A toy log loader lifts its grab on a boom made of two equal side members. Design that member. Distances run from the pivot axis toward the tip.

- The pivot axle is at 0 and the tip axle at 112 mm. Both are 4.7 mm cross axles that turn in the member.
- A lift link's pin is at 32 mm, and a valve's pins are at 16 and 48 mm. The pins have 4.7 to 5 mm shanks, 6 mm collars reaching 0.7 mm into the member, and 5.3 mm lips that spring out 7.1 mm from the collar's middle.
- Studded plates tie the two members together at 28 mm, one 3.8 mm above the line of axes and one 5.8 mm below. Studs are 4.88 mm across and 1.7 mm high.
- Grab and log weigh 0.5 N at the tip; the link lifts with 2 N.
- Children reuse the member in other builds, so it needs a hole and a stud at every 8 mm.
- 400,000 a year, for indoor play.

The loads are small: 0.5 N over the 80 mm from tip to lift pin is 40 N mm, even if one member takes it all. The grid therefore sets the shape: a hollow ABS beam, injection moulded, 127.8 × 7.8 × 9.6 mm, with 15 holes and 16 studs. The first and last holes are the 112 mm apart that tip and pivot need.

The holes are 4.9 mm and lie across the mould's pull, so a side core from each face forms them. Each has a 6.2 × 0.8 mm counterbore at both ends, one for a pin's collar and one for its lip. A 6.9 mm tube round each hole carries the axle across the hollow inside.

The side walls are 1.5 mm and the roof 1.2 mm. Underneath, 3.2 mm posts divide the hollow, so that each stud finds 4.8 mm between walls and posts and is gripped by 0.08 mm. High walls have 0.6° of draft.

The model, in build123d:

```python
"""Beam 1x16. The origin is in the middle of its base: the pivot axis lies at x = 56, z = 5.8, and the tip axis at x = -56."""

from math import radians, tan
from build123d import *

PITCH = 8.0
PLAY = 0.1  # each side of a brick stands back from the grid
PLATE = 3.2
BRICK = 3 * PLATE
WIDTH = PITCH - 2 * PLAY
ROOF = 1.2
DRAFT = 0.6  # degrees on high walls
LEAD_IN = 0.3
SOCKET = 4.8  # the room that a stud finds between walls and posts
SOCKET_H = PLATE - ROOF
STUD_D, STUD_H, STUD_BORE = 4.88, 1.7, 3.0  # the standard stud, 0.08 tight in its socket
POST_D = PITCH - SOCKET
HOLE_D, HOLE_Z = 4.9, 5.8  # the standard pin hole, and its height above a beam's base
HOLE_TUBE_D = 6.9
COUNTERBORE_D, COUNTERBORE_H = 6.2, 0.8
ON_BASE = (Align.CENTER, Align.CENTER, Align.MIN)
ALONG_Y = (90, 0, 0)


def lean(height, angle=DRAFT):
    """What a wall of that height loses to the draft."""
    return height * tan(radians(angle))


def turned(*points):
    """A body of revolution about Z through (radius, z) points."""
    with BuildPart() as body:
        with BuildSketch(Plane.XZ):
            with BuildLine():
                Polyline(*points, close=True)
            make_face()
        revolve(axis=Axis.Z)
    return body.part


def mirrored(half, *middle):
    """A whole profile from its upper half, and any points on z = 0."""
    return [*middle, *half, *[(r, -z) for r, z in reversed(half)]]


def stud(hollow=False):
    r, bore = STUD_D / 2, STUD_BORE / 2 if hollow else 0
    return turned((bore, 0), (r, 0), (r, STUD_H - LEAD_IN), (r - LEAD_IN / 2, STUD_H), (bore, STUD_H))


def pin_hole(width=WIDTH, drafted=False):
    """The room of a pin hole with both counterbores, along Z; drafted from its middle where the mould's halves form it."""
    r, wide, face = HOLE_D / 2, COUNTERBORE_D / 2, width / 2 + PLAY
    step = width / 2 - COUNTERBORE_H
    half = [(r + drafted * lean(step), step), (wide, step), (wide + drafted * lean(face - step), face), (0, face)]
    return turned(*mirrored(half, *[(r, 0)] * drafted))


length = 16

r, rise = HOLE_TUBE_D / 2, BRICK - HOLE_Z - ROOF / 2
with BuildPart() as piece:
    with BuildSketch():
        Rectangle(length * PITCH - 2 * PLAY, WIDTH)
    extrude(amount=BRICK, taper=DRAFT)
    with BuildSketch():
        Rectangle((length - 1) * PITCH + SOCKET, SOCKET)
    extrude(amount=SOCKET_H, mode=Mode.SUBTRACT)
    with BuildSketch(Plane.XY.offset(SOCKET_H)):
        Rectangle((length - 1) * PITCH + SOCKET, SOCKET)
    extrude(amount=BRICK - PLATE, taper=DRAFT, mode=Mode.SUBTRACT)
    with BuildSketch(Plane.XZ):  # a tube round each hole, hung from the roof
        with Locations((0, HOLE_Z)), GridLocations(PITCH, PITCH, length - 1, 1):
            Circle(r)
            Polygon((-r, 0), (r, 0), (r + lean(rise), rise), (-r - lean(rise), rise), align=None)
    extrude(amount=SOCKET / 2 + ROOF / 2, both=True)
    with GridLocations(PITCH, PITCH, length - 1, 1):
        Cylinder(POST_D / 2, HOLE_Z - HOLE_D / 2, align=ON_BASE)
    with Locations((0, 0, HOLE_Z)), GridLocations(PITCH, PITCH, length - 1, 1):
        add(pin_hole(), rotation=ALONG_Y, mode=Mode.SUBTRACT)
    with Locations((0, 0, BRICK)), GridLocations(PITCH, PITCH, length, 1):
        add(stud(hollow=True))

result = piece.part
```
